Front housing of a benchtop analyzer, 300 a year. Datum: x from the middle, y back from the front face, z up from the bench.
- Hood behind: 2 mm sheet, outside 508 wide, z = 14 to 465, starting at y = 115.5; the joint must hide its edge.
- Chassis brackets: faces at y = 40, M4 screws at x = ±230, z = 43 and 301.
- Door hinges: leaves on a face at y = 66, M4 screws at x = -43 and 67, z = 364 and 378; 6 N m together.
- Door: 240 wide in front, 211 from y = 45 back, z = 56 to 444.
- The door's top edge swings at a radius of 36 about y = 60, z = 410, sweeps back to y = 96 and stops on a ledge at z = 391.
- Door magnets, 8 x 3, face y = 57.5 at x = ±89, z = 91.
- Tray, drawer and motor pass out through x = -79 to 79, z = 76 to 269; below z = 102 only the motor, 42 wide.
- A base tongue, x = ±76, lies at z = 20 to 28, from y = 20 back.
- Front feet, 25 across and 20 high, stand at x = ±195, y = 60.
- Two 22 mm push buttons, a 20 mm lamp, a 90 x 36 badge.
- Rounded, painted look; no screws visible in front.

A deep funnel and round shoulders, at 300 a year, call for polyurethane cast in a closed tool and then painted. Walls are 5 mm, about 4.5 mm on the funnel's slopes and 2.2 mm at the lip's end, with 0.5° of draft, and the features draw along the depth. The ledge, the outside of the lip and the slots have the same 0.5°; straight, the foot slots alone would drag on the tool for nearly 70 mm. The ledge rises toward the back, and is set so that the door's edge lands on it at z = 391.

The funnel narrows to a floor at y = 66, where hinges and door land. Above z = 391 it goes on to y = 100, which clears the door's sweep by 4 mm behind and leaves the ledge that stops it; the sloping ceiling clears the sweep by only 1.1 mm. The opening is 200 wide up to z = 278; below z = 102 it narrows to a 158 slot, which passes the motor and clears the base tongue by 3 mm a side. The chin's radius is 20 mm, which leaves 4.6 mm of wall at the slot's lower front corner, at y = 18. A radius of 32 mm would leave only 1.5 mm there along all 158 mm, and a knock could crack it.

A 12 mm lip steps in under the hood with 0.7 mm of play, 0.8 mm at its end. Four long bosses hold cast-in M4 threads, so the chassis screws enter from behind. Two short bosses bring the magnets to 0.5 mm from the door's. Buttons sit in an oval 2 mm deep, and the badge in a 0.5 mm seat.

The model, in CadQuery:

```python
"""Front shell."""

from math import radians, sin, tan
import cadquery as cq

SIDES = (-1, 1)
CLEAR = {2: 2.4, 2.5: 2.9, 3: 3.4, 4: 4.5, 5: 5.5, 6: 6.6}  # clearance holes, by thread size

WIDTH, DEPTH, BOTTOM, TOP = 508, 508, 14, 465
SHELL_Y, LIP, LIP_PLAY, WALL, DRAFT = 115, 12, 0.7, 5, tan(radians(0.5))  # the hood laps over the shell's lip
SHOULDER_R, CHIN_R, EDGE_R, BLEND_R = 60, 20, 5, 2.5  # a rounder chin would thin the wall at the slot's front corner
RECESS = [(-2, 130, 22, 476, 32, 38), (45, 108, 32, 457, 24, 39), (100, 107, 34, 433, 24, 9)]  # y, half width, low, high, their radii
FLOOR_Y, OPENING_X, OPENING_Z = 66, 100, (102, 278)  # loading opening behind the door
NOTCH_X = 79
NOTCH_Y = 18
KEY_X, KEY_Z, KEY_PITCH, OVAL_W, OVAL_DEPTH = -198, 326, 41, 36, 2
LAMP_D = 20
BADGE_X, BADGE_Z, BADGE, BADGE_SEAT = 192, 363, (90, 36), 0.5
SHEET = 2
BEND_R = 3
KEYS = [(KEY_X, z) for z in (KEY_Z, KEY_Z - KEY_PITCH)]
LAMP = (KEY_X, KEY_Z + KEY_PITCH)
DOOR_Y = 45
ROLL_R = 34
DOOR_OPEN = 100
HINGE_Y = 60
HINGE_Z = 410
HINGE_OFF = 6
LEAF_W = 24
STEP_Z = HINGE_Z - (DOOR_Y + ROLL_R - HINGE_Y) * sin(radians(DOOR_OPEN))  # the open door's top edge lands here
STEP_Y = HINGE_Y + ROLL_R + (DOOR_Y + ROLL_R - HINGE_Y) * sin(radians(90 - DOOR_OPEN))  # with its rear corner here
HINGE_BOLTS = [(s * 55 + LEAF_W / 2, HINGE_Z + z) for s in SIDES for z in (-32, -46)]
INSERT_D = 5
INSERT_L = 6
MAGNET_D, MAGNET_L, MAGNET_Y, MAGNET_GAP = 8, 3, 57.5, 0.5  # two pairs add about 20 N to the hinges' hold on the shut door
SHELL_MAGNETS = [(s * 89, 91) for s in SIDES]
BASE_Z = 20
PLATE_T = 8
DECK_Z = 280
DECK_T = 6
BASE_TOP, DECK_TOP, INSIDE_X = BASE_Z + PLATE_T, DECK_Z + DECK_T, WIDTH / 2 - SHEET
BOSS_Y = 40
ANGLE_HOLE = 15
FRONT_FEET = [(-195, 60), (195, 60)]
SHELL_INSERTS = [(s * 230, z + ANGLE_HOLE) for z in (BASE_TOP, DECK_TOP) for s in SIDES]


def box(x0, x1, y0, y1, z0, z1, draft=DRAFT):
    """A block whose limits hold at y0; toward y1 it widens by the draft."""
    wide = (y1 - y0) * draft
    plan = (
        cq.Workplane("XY", origin=(0, 0, -TOP))
        .polyline([(x0, y0), (x1, y0), (x1 + wide, y1), (x0 - wide, y1)])
        .close()
        .extrude(2 * TOP)
    )
    return (
        cq.Workplane("YZ", origin=(-2 * WIDTH, 0, 0))
        .polyline([(y0, z0), (y1, z0 - wide), (y1, z1 + wide), (y0, z1)])
        .close()
        .extrude(4 * WIDTH)
        .intersect(plan)
    )


def rods(d, y0, y1, points):
    """Cylinders along y at the given x, z."""
    return cq.Workplane("XZ", origin=(0, y0, 0)).pushPoints(points).circle(d / 2).extrude(y0 - y1)


def bosses(d, root, tip, points):
    """Drafted bosses along y at the given x, z; d is at the tip."""
    height = abs(tip - root)
    cone = cq.Solid.makeCone(d / 2 + 2 * DRAFT * height, d / 2, height, dir=cq.Vector(0, tip - root, 0))
    return cq.Workplane(obj=cq.Compound.makeCompound(
        [cone.moved(cq.Location(cq.Vector(x, root, z))) for x, z in points]
    ))


def shell_form(inset):
    """The shell's outside, or its inside one wall further in."""
    rear, half = SHELL_Y + LIP, WIDTH / 2 - inset
    lean = rear * DRAFT
    plan = (
        cq.Workplane()
        .polyline([(2 * lean - half, -rear), (half - 2 * lean, -rear), (half, rear), (-half, rear)])
        .close()
        .extrude(TOP)
    )
    return (
        cq.Workplane("YZ")
        .polyline([(inset, BOTTOM + inset + lean), (rear, BOTTOM + inset), (rear, TOP - inset), (inset, TOP - inset - lean)])
        .close()
        .extrude(WIDTH / 2, both=True)
        .edges("|X").edges("<Y").edges("<Z").fillet(CHIN_R - inset)
        .edges("|X").edges("<Y").edges(">Z").fillet(SHOULDER_R - inset)
        .intersect(plan)
        .edges()
        .filter(lambda e: abs(e.Center().x) > half - 2 and e.Center().y < rear - 1)
        .fillet(max(EDGE_R - inset, 1))
    )


def recess_form(grow):
    """The funnel in the shell's front; above the step it is deeper, for the top of the door to swing in."""
    sections = []
    for y, half, low, high, low_r, high_r in RECESS:
        x, z0, z1 = half + grow, low - grow, high + grow
        r0, r1 = low_r + grow, high_r + grow
        sections.append(
            cq.Workplane("XZ", origin=(0, y + grow * (y > FLOOR_Y), 0))
            .moveTo(r0 - x, z0)
            .lineTo(x - r0, z0)
            .tangentArcPoint((r0, r0))
            .lineTo(x, z1 - r1)
            .tangentArcPoint((-r1, r1))
            .lineTo(r1 - x, z1)
            .tangentArcPoint((-r1, -r1))
            .lineTo(-x, z0 + r0)
            .tangentArcPoint((r0, -r0))
            .close()
            .val()
        )
    funnel = cq.Workplane(obj=cq.Solid.makeLoft(sections, True))
    floor = FLOOR_Y + grow
    step = STEP_Z - grow - (STEP_Y - floor) * DRAFT  # the ledge rises from here, to STEP_Z where the door lands
    return funnel.cut(box(-WIDTH, WIDTH, floor, DEPTH, 0, step))


# the recess's rim, where it meets the outside, is blended
shell = (
    shell_form(0)
    .cut(recess_form(0))
    .edges(cq.selectors.BoxSelector((-131, -1, 0), (131, DOOR_Y - 1, TOP + 1), boundingbox=True))
    .fillet(BLEND_R)
)
shell = shell.cut(shell_form(WALL).cut(recess_form(WALL)))

# rebate for the hood; the lip narrows toward the back by the draft
lip_x, lip_z = INSIDE_X - LIP_PLAY, TOP - SHEET - LIP_PLAY
lip = (
    box(-lip_x, lip_x, SHELL_Y, SHELL_Y + LIP, -lip_z, lip_z, -DRAFT)
    .edges("not #Y")
    .fillet(BEND_R)
)
rebate = cq.Workplane("XZ", origin=(0, SHELL_Y, 0)).rect(2 * WIDTH, 3 * TOP).extrude(-LIP).cut(lip)
shell = shell.cut(rebate)

shell = shell.cut(box(-OPENING_X, OPENING_X, DOOR_Y, SHELL_Y, *OPENING_Z))
shell = shell.cut(box(-NOTCH_X, NOTCH_X, NOTCH_Y, SHELL_Y + LIP, BASE_Z - 0.3, OPENING_Z[0]))
for x, y in FRONT_FEET:  # slots round the front feet
    shell = shell.cut(box(x - 15, x + 15, y - 15, DEPTH, 0, BASE_Z + 1).edges("|Z").fillet(14))

# keys, lamp and badge
oval = (
    cq.Workplane("ZX", origin=(KEY_X, 0, KEY_Z))
    .slot2D(2 * KEY_PITCH + OVAL_W, OVAL_W)
    .extrude(OVAL_DEPTH, taper=40)
)
badge = (
    cq.Workplane("XZ", origin=(BADGE_X, 0, BADGE_Z))
    .slot2D(BADGE[0] + 1, BADGE[1] + 1)
    .extrude(-BADGE_SEAT)
)
lamp_cone = cq.Solid.makeCone(
    LAMP_D / 2 + 3, LAMP_D / 2, 3, cq.Vector(LAMP[0], OVAL_DEPTH - 1.5, LAMP[1]), cq.Vector(0, 1, 0)
)
shell = (
    shell.cut(oval)
    .cut(badge)
    .cut(rods(22.2, OVAL_DEPTH, OVAL_DEPTH + WALL, KEYS))
    .cut(rods(LAMP_D + 0.2, 0, WALL, [LAMP]))
    .cut(cq.Workplane(obj=lamp_cone))
)

# hinge bolts, magnets and inserts
hinge_seat = HINGE_Y + HINGE_OFF
magnet_face = MAGNET_Y + MAGNET_GAP
shell = (
    shell.cut(rods(CLEAR[4], hinge_seat, hinge_seat + WALL, HINGE_BOLTS))
    .union(bosses(14, FLOOR_Y, magnet_face, SHELL_MAGNETS))
    .cut(rods(MAGNET_D + 0.2, magnet_face, magnet_face + MAGNET_L, SHELL_MAGNETS))
    .union(bosses(14, WALL - 1, BOSS_Y, SHELL_INSERTS))
    .cut(rods(INSERT_D, BOSS_Y - INSERT_L, BOSS_Y, SHELL_INSERTS))
)

result = shell
```
